- A valve for arc gas: it normally covers the vents of one circuit breaker pole, and gas from a fault blows it open toward the terminal.
- Heights run from the foot, which stands on a copper strap.
- Inner side: a flat baffle with vents between 8.9 and 32.5 mm.
- Groove for the foot: 23.8 mm wide, with 0.7 mm between the baffle and the outer wall.
- The opening outside the groove is 20.8 mm wide at the foot and slightly wider above. It goes on into the case cover, up to 52 mm.
- The joint between case and cover, at 36 mm, must be covered too.
- It has to insulate, stand a short blast of hot gas and fall back by itself.
- Three per breaker, 180,000 a year.

The flap needs a hold at the bottom and freedom everywhere else, so one flat sheet does both jobs: its foot is wider than the opening and the rest is narrower.

- **Foot.** It is 23.6 mm wide and 9 mm high. About 1.4 mm on each side stays trapped behind the groove's outer wall.
- **Leaf.** Above the foot it narrows to 20.4 mm, so it passes through the opening and can bend outward. The bend lies level with the lower edge of the first vent.
- **Height.** At 51.7 mm it nearly fills the opening and laps the joint between case and cover by almost 16 mm.
- **Material.** Aramid paper insulates, doesn't melt, and springs back. At 0.5 mm it bends easily; 1 mm would be eight times as stiff, and wouldn't enter the 0.7 mm gap.

A flat outline without holes or folds is simply die cut.

CAD program (CadQuery, mm):

```python
"""Vent flap. Held at its foot only, so that arc gas blows it open."""

import cadquery as cq

THROAT_X = 10.7
SLOT_X = 11.9


def mirrored(half):
    """The whole of an outline that is symmetric about x = 0."""
    return half + [(-x, y) for x, y in reversed(half)]


VENT_FLAP_T = 0.5
VENT_FLAP = mirrored([(SLOT_X - 0.1, 0), (SLOT_X - 0.1, 9), (THROAT_X - 0.5, 10), (THROAT_X - 0.5, 51.7)])

# The inner corners at y = 10 stay sharp
result = (
    cq.Workplane("XY")
    .polyline(VENT_FLAP)
    .close()
    .extrude(VENT_FLAP_T)
    .edges("|Z")
    .filter(lambda e: abs(e.Center().y - 10) > 0.1)
    .fillet(0.5)
)
```
